Design a lid for a cast aluminium electronics box on a robot. The box's open rim is 152 mm square with rounded corners and a milled face. Solid bosses sit in its corners, centred 67 mm from the middle each way, and can be tapped.

The lid also carries the circuit board: 112 mm square, 1.6 mm thick, with four M3 fixing holes on a 100 mm square. Leave at least 6 mm of air behind the board. It should come out together with the lid, and no water may creep in along its fixings. The outside is hosed down now and then. 400 a year.

A flat sheet does the whole job, so I laser-cut it from 3 mm S235, 152 mm square with 6 mm corners to follow the rim. The screws are 134 mm apart, and sheet of this thickness stays flat enough between them to press the sealant evenly.

Four 5.5 mm holes over the corner bosses take M5 screws. Four 4.2 mm holes on the 100 mm square take clinched M3 standoffs. Pressed into the sheet, these sit tight in their holes and need no screw from outside; thread locker on the board's screws closes their bores. A clinched seam alone is not sure to keep out water from a hose, so a dab of the rim's sealant goes over the outer end of each standoff. They are 10 mm long including the sheet, which leaves 7 mm of air behind the board.

With the board on the lid, a technician undoes four screws and has the electronics in hand. The sheet is tumbled to take off the laser's burr, gets its standoffs, and is then powder-coated with their threads plugged. Coated first, the 4.2 mm holes would be over 0.1 mm too tight for them.

CAD program (FreeCAD, mm):

```python
"""Converter lid."""

import FreeCAD as App
import Part
from FreeCAD import Vector

CLEAR = {3: 3.4, 4: 4.5, 5: 5.5, 6: 6.6, 8: 9, 10: 11, 12: 13.5, 16: 18, 20: 22}
SHEET_T = 3.04
BOX_W = 152
BOARD_PITCH = 100


def grid(w, h, about=(0, 0)):
    return sorted({(about[0] + i * w / 2, about[1] + j * h / 2) for i in (-1, 1) for j in (-1, 1)})


def rods(d, z0, z1, spots):
    return [Part.makeCylinder(d / 2, z1 - z0, Vector(x, y, z0)) for x, y in spots]


LID_SCREWS = grid(BOX_W - 18, BOX_W - 18)
BOARD_SCREWS = grid(BOARD_PITCH, BOARD_PITCH)
board = True

lid = Part.makeBox(BOX_W, BOX_W, SHEET_T, Vector(-BOX_W / 2, -BOX_W / 2, 0))
corners = [e for e in lid.Edges if e.BoundBox.ZLength > SHEET_T / 2]
lid = lid.makeFillet(6, corners)
lid = lid.cut(rods(CLEAR[5], 0, SHEET_T, LID_SCREWS))
if board:
    lid = lid.cut(rods(4.2, 0, SHEET_T, BOARD_SCREWS))

result = lid
Part.show(result)
```
